The motor head of a therapy machine tilts on a horizontal pin. This part is the pin's housing.

Distances run along the pin from the housing's open face.
- Pin: 24.9 mm in diameter to 70, then a 12 mm stem to 84. It turns, and slides out 6 mm to change its setting.
- A spring, 21 mm across, runs from 78 to 98 and draws the pin in with 50 N by pushing on a cap that moves with the stem. Inside the spring, the cap's 16 mm sleeve reaches back to the stem's end at 84. It must meet the spring's shoulder after the 6 mm, so that the pin stays in. Cap and screw head end at 105.
- An index ring, 30.1 mm bore and 5 thick, is fixed round the open face.
- An upright tube, 32 mm across, joins from above at 93.
- A locking knob's 6 mm tip enters from above at 21. Its M8 stud turns in a threaded boss, 15 mm across, that is welded on there, and reaches 3 mm into the housing's wall.
- The head puts 55 N·m of twist on the ring and 20 N·m of bending at the upright.
- In sight, and wiped with disinfectant. 150 a year.

The pin needs a long, close bore and the spring a shoulder to push on. One turned piece gives both: a 25 mm bore 72 deep, a web to 78 with a 13 mm hole for the stem, and a 24 mm room behind it for spring and cap. The room runs to 116, which leaves depth for a plug.

Outside it is 32 mm, like the upright that joins it. That leaves 3.5 mm round the bore, where 55 N·m makes only 14 MPa, so welding and boring set the wall, not strength. The first 5 mm is turned down to 29.9, to centre the index ring and set its depth. An 8.5 mm cross hole at 21, under the boss, clears the knob's M8 stud and lets its tip through.

Stainless bar needs no coating after ring, boss and upright are welded on. Welding pulls the bore out of round, so it is reamed last.

CAD program (FreeCAD, mm):

```python
"""Hanger tube. z runs along the pin from the open face, and +y is up."""

import FreeCAD as App
import Part
from FreeCAD import Vector

UPRIGHT_D = 32
HANGER_END = -215
HANGER_FACE = -331
HANGER_WALL = 4
HANGER_KNOB_X = -310
FLANGE_THICK = 5
FLANGE_SEAT = 30
HANGER_PIN = 25
HANGER_BORE = 72
HANGER_HOLE = 8.5
HANGER_WEB = 78
HANGER_STEM = 12


def section(points):
    """Half the section of a turned piece, in radius and z."""
    return Part.Face(Part.makePolygon([Vector(x, 0, z) for x, z in [*points, points[0]]]))


r, bore, length = UPRIGHT_D / 2, HANGER_PIN / 2, HANGER_END - HANGER_FACE
room, step, web, floor = r - HANGER_WALL, FLANGE_SEAT / 2 - 0.05, HANGER_STEM / 2 + 0.5, HANGER_BORE
tube = section([(bore + 0.5, 0), (step - 0.5, 0), (step, 0.5), (step, FLANGE_THICK), (r, FLANGE_THICK), (r, length), (room + 0.5, length), (room, length - 0.5),
                (room, HANGER_WEB), (web, HANGER_WEB), (web, floor + 3.5), (bore - 0.25, floor), (bore, floor), (bore, 0.5)]).revolve(Vector(0, 0, 0), Vector(0, 0, 1), 360)  # reamed after welding
hole = Part.makeCylinder(HANGER_HOLE / 2, r + 1, Vector(0, r + 1, HANGER_KNOB_X - HANGER_FACE), Vector(0, -1, 0))

result = tube.cut(hole)
Part.show(result)
```
